Four blocks anchor the lifting links of a shelf-carrying robot to a flat aluminium base plate, 10 mm thick, which can be drilled to suit. Each holds one link's lower hinge: a 16 mm pin, parallel to the plate and 42 mm above it, in a bush 18 mm outside and 20 mm long.

The link's fork straddles the block with a slot of 20.4 mm and swings between 33° and 61° from the plate. Along the link act up to 2.4 kN, as a pull at the front blocks and a push at the rear ones, at about 44° when the shelf leaves the floor. The four pins must stay parallel, and each left one in line with its right one, or the links bind. 1,600 blocks a year, for dry indoor use.

At 44° the 2.4 kN splits into 1.7 kN along the plate and 1.7 kN square to it. The block is an upright eye on a long foot, milled from flat S235 bar and 20 mm thick to fill the fork's slot.

The eye is 26 mm across, and its neck keeps that width down to the foot. Where they meet, 30 mm below the pin, bending is 1.7 kN × 30 mm = 51 N m, or 23 MPa. Fillets of 4.5 mm ease that corner.

The foot is 60 mm long and 12 mm thick, with an M6 screw 23 mm to each side of the pin. Screws alone would let the block creep, so two 6 mm pins between them place it. A round one takes the whole thrust, 1.7 kN or 60 MPa in shear; the other is relieved toward it and only keeps the block from turning. Their holes are reamed 10 mm deep from below.

Edges are chamfered 1 mm, which helps the fork to slip over.

CAD program (OpenSCAD, mm):

```openscad
// Lower pivot block.

$fn = 96;
eps = 0.01;

BASE_Z = 25;
BASE_T = 8;
FLOOR = BASE_Z + BASE_T;
LIFT_BASE_T = 10;
LINK_H = 26;
TONGUE = 20;
LOW_PIN_Z = 85;
BUSH_D = 18;
BLOCK_SCREWS = 23;
LIFT_FLOOR = FLOOR + LIFT_BASE_T;
CLEAR_M6 = 6.6;

module pair(x, y) {
    for (side = [-1, 1]) translate([side * x, y, 0]) children();
}

// A hole from z0 up to an open face at z1.
module bore(d, z0, z1) {
    translate([0, 0, z0]) cylinder(d = d, h = z1 - z0 + eps);
}

// 90 degree seats or lead-ins in a face at z.
module countersink(mouth, d, z) {
    depth = (mouth - d) / 2;
    translate([0, 0, z - depth])
        cylinder(r1 = d / 2, r2 = mouth / 2 + eps, h = depth + eps);
}

// A reamed or bored seat, with a lead-in at z1.
module fit_bore(d, z0, z1) {
    bore(d, z0, z1);
    countersink(d + 1, d, z1);
}

LEAD_IN = 1;
ROOT_R = 4.5;

// A convex outline, TONGUE thick, chamfered around both faces.
module chamfered() {
    hull() {
        linear_extrude(TONGUE) offset(delta = -LEAD_IN) children();
        translate([0, 0, LEAD_IN])
            linear_extrude(TONGUE - 2 * LEAD_IN) children();
    }
}

// The fillet between foot and eye, with the chamfer running around it.
module root_fillet(eye, foot) {
    r = ROOT_R;
    overlap = LEAD_IN + 2;
    difference() {
        translate([eye - overlap, foot - overlap, 0])
            cube([r + overlap, r + overlap, TONGUE]);
        translate([eye + r, foot + r, 0])
            rotate_extrude()
                polygon([
                    [0, -eps],
                    [r + LEAD_IN + eps, -eps],
                    [r, LEAD_IN],
                    [r, TONGUE - LEAD_IN],
                    [r + LEAD_IN + eps, TONGUE + eps],
                    [0, TONGUE + eps]
                ]);
    }
}

// Seen along its pin, foot on y = 0.
module pivot_block(height, foot) {
    eye = LINK_H / 2;
    difference() {
        union() {
            chamfered()
                translate([-BLOCK_SCREWS - 7, 0])
                    square([2 * (BLOCK_SCREWS + 7), foot]);
            chamfered() {
                translate([-eye, 0]) square([LINK_H, height]);
                translate([0, height]) circle(d = LINK_H);
            }
            root_fillet(eye, foot);
            mirror([1, 0, 0]) root_fillet(eye, foot);
        }
        translate([0, height, 0]) fit_bore(BUSH_D, -eps, TONGUE);
    }
}

LOW_FOOT = 12;
BLOCK_DOWEL = 8;
DOWEL_DEPTH = 10;

difference() {
    pivot_block(LOW_PIN_Z - LIFT_FLOOR, LOW_FOOT);
    rotate([90, 0, 0]) {
        pair(BLOCK_SCREWS, TONGUE / 2) bore(CLEAR_M6, -LOW_FOOT - eps, 0);
        pair(BLOCK_DOWEL, TONGUE / 2) {
            fit_bore(6, -DOWEL_DEPTH, 0);
            bore(5.8, -DOWEL_DEPTH - 1, 0);
        }
    }
}
```
